One pin design is to serve three pivots of a robot thumb, 1,500 a year in all. At each the outer faces are 22 mm apart and the pin is pressed in from the front, through 2.98 mm holes where it is held and 3.05 mm holes or bronze bushes where parts slip or turn on it. The worst pivot takes 1,790 N from a 2.9 mm wide rod end in the middle of a holder 10 mm wide, and outside that holder two bars, centred 8 mm to either side of the middle, pull with 806 N each; the pins' ends can be seen and touched, and the air is indoor and dry.

A shaft that is pressed in some holes and runs in others needs one accurate diameter over its whole length. I turn it from 420 stainless with stock on the shank, harden it to 50 HRC and grind it to 3 mm. The hardness resists wear from the bronze; the stainless steel stays clean where it is seen and touched.

The rod's load is shared by two sections: 1,790 / 2 / 7.07 mm² = 127 MPa of shear, which hardened steel bears easily. The bars decide the strength: each pulls 3 mm outside the holder, and if nothing steadied the pin's end, that would bend it with 806 × 3 / 2.65 mm³ = 910 MPa. Soft stainless would yield; at 50 HRC the pin holds.

The shank is 22 mm long, so it ends level with the rear face. A head of 4.2 mm diameter and 0.7 mm thickness stops the pin at the right depth when it is pressed. The tail tapers from 3 to 2.5 mm over the last 0.4 mm and finds each hole in turn. A small centre hole in the tail supports the pin for grinding.

The part in build123d (millimetres):

```python
"""Thumb pin."""

import math
from build123d import *

PIN = 3  # pivots
THUMB_W = 22
THUMB_HEAD_D, THUMB_HEAD, CENTRE_HOLE = 4.2, 0.7, 1
Z = Vector(0, 0, 1)


def spun(at, along, steps):
    """A round solid through (diameter, distance) steps along an axis."""
    points = [(0, 0, steps[0][1]), *((d / 2, 0, s) for d, s in steps if d), (0, 0, steps[-1][1])]
    points = [p for p, q in zip(points, points[1:] + points[:1]) if p != q]
    return Solid.revolve(Face(Wire.make_polygon(points)), 360, Axis.Z).moved(Plane(at, z_dir=along).location)


def turn(steps, at=(0, 0, 0), along=Z, mode=Mode.ADD):
    add(spun(at, along, steps), mode=mode)


THUMB_PIN_STEPS = [(PIN - 0.5, -THUMB_W), (PIN, 0.4 - THUMB_W), (PIN, 0), (THUMB_HEAD_D, 0), (THUMB_HEAD_D, THUMB_HEAD - 0.2), (THUMB_HEAD_D - 0.4, THUMB_HEAD)]


def centre_hole(z):
    turn([(CENTRE_HOLE, 0), (0, CENTRE_HOLE / 2 / math.tan(math.radians(30)))], (0, 0, z), mode=Mode.SUBTRACT)


with BuildPart() as pin:
    turn(THUMB_PIN_STEPS)
    centre_hole(-THUMB_W)

result = pin.part
```
